A quadcopter's camera needs a holder that tilts 10 degrees each way between two fixed cheeks and is clamped by side screws. The cheeks' inner faces are 15.4 mm apart. From the tilt axis, each cheek has a 1.5 mm hole on the axis and a curved slot of the same width at 3.6 mm radius, its middle, at mid tilt, 40 degrees above the camera's own axis running aft. The camera body is 13.4 mm wide, 12.4 mm high and 4.7 mm deep, with a 9.4 mm lens barrel in front; behind the body it steps in to 10 mm wide for 0.8 mm. It weighs 3.1 g, and a 20 N knock on the 77 g craft makes it pull with about 0.8 N. The camera must go in without tools. 800 a year.

Between a 13.4 mm camera and cheeks 15.4 mm apart, only about 1 mm is left on each side, too little for a screw thread. I therefore put the camera below the tilt axis, its centre 7.7 mm down, and leave a solid block above it for the screws.

That block has 1.1 mm pilot holes, 4.5 mm deep from each side, on the axis and at the slot's middle position. Thread-forming 1.4 mm screws hold in them, and the pair in the slots locks the tilt.

The pocket is 13.7 x 12.7 mm and open at the back. The front wall is 1 mm thick, with a 10.4 mm hole for the lens. The side walls are 0.85 mm, thin enough to spring as the camera is pushed in. A barb on each then drops 0.35 mm behind the body, into the step; 0.8 N is little for two barbs 4 mm wide. PA12 powder prints all this without a tool.

The fit allows for that process, which holds about 0.2 mm at this size. With 0.05 mm a side and no gap between the camera's body and the barbs, some cages would not take the camera by hand or let the barbs drop. The pocket therefore leaves 0.15 mm a side, and the barbs stand 0.2 mm behind the body, on side walls lengthened to carry them. Their slopes end 0.1 mm beyond the step, but stand further apart there than the camera is wide.

A camera that lies against one wall has only 0.2 mm of the far barb behind it, and less in a loose print. Where it can shake, a turn of thin tape round its body takes up the play.

CAD program (CadQuery, mm):

```python
"""Camera cage. About the tilt axis; the lens looks along -x."""

from math import cos, radians, sin
import cadquery as cq

M14_PILOT = 1.1
PLAY = 0.2  # between the camera's body and the barbs
CAMERA_PLAY = 0.3  # the pocket is this much wider and higher than the camera
CHEEK_Y = 7.7
LOCK_R, LOCK_ANGLE = 3.6, 40
CAMERA_W, CAMERA_H, CAMERA_DROP = 13.4, 12.4, 7.7  # DJI O4 camera
CAMERA_FACE = -0.5
CAMERA_BACK = 4.2
LENS_D = 9.4
BARB = 0.35
BARB_L = 0.7
BARB_W = 4


def polar(radius, angle):
    return radius * cos(radians(angle)), radius * sin(radians(angle))


def rounded(corners):
    """A block between the cheeks, its profile through corners (x, z, radius)."""
    block = cq.Workplane("XZ").polyline([c[:2] for c in corners]).close().extrude(CHEEK_Y, both=True)
    for x, z, radius in corners:
        block = block.edges("|Y").edges(cq.selectors.NearestToPointSelector((x, 0, z))).fillet(radius)
    return block


lock = polar(LOCK_R, LOCK_ANGLE)
front, back, bottom = CAMERA_FACE - 1, CAMERA_BACK + PLAY, -CAMERA_DROP - CAMERA_H / 2 - 1
cage = rounded([(front, bottom, 0.5), (back, bottom, 0.3), (back, lock[1] + 1.5, 1.2), (lock[0] - 1, lock[1] + 1.5, 1), (front, 1.2, 1)])
pocket = (
    cq.Workplane("YZ", origin=(CAMERA_FACE, 0, -CAMERA_DROP))
    .rect(CAMERA_W + CAMERA_PLAY, CAMERA_H + CAMERA_PLAY)
    .extrude(6)
    .edges("|X")
    .fillet(1)
)
cage = cage.cut(pocket)

# A barb on each side wall drops behind the camera's body
barb = (
    cq.Workplane("XY", origin=(0, 0, -CAMERA_DROP))
    .polyline([(back, CAMERA_W / 2 - BARB), (back + BARB_L, CAMERA_W / 2 + CAMERA_PLAY / 2), (back + BARB_L, CHEEK_Y), (back, CHEEK_Y)])
    .close()
    .extrude(BARB_W / 2, both=True)
)
cage = cage.union(barb).union(barb.mirror("XZ"))

lens = cq.Workplane("YZ", origin=(0, 0, -CAMERA_DROP)).circle(LENS_D / 2 + 0.5).extrude(-3)
cage = cage.cut(lens)

for side in (-1, 1):
    pilots = (
        cq.Workplane("XZ", origin=(0, -side * CHEEK_Y, 0))
        .pushPoints([(0, 0), lock])
        .circle(M14_PILOT / 2)
        .extrude(-side * 4.5)
    )
    cage = cage.cut(pilots)

result = cage
```
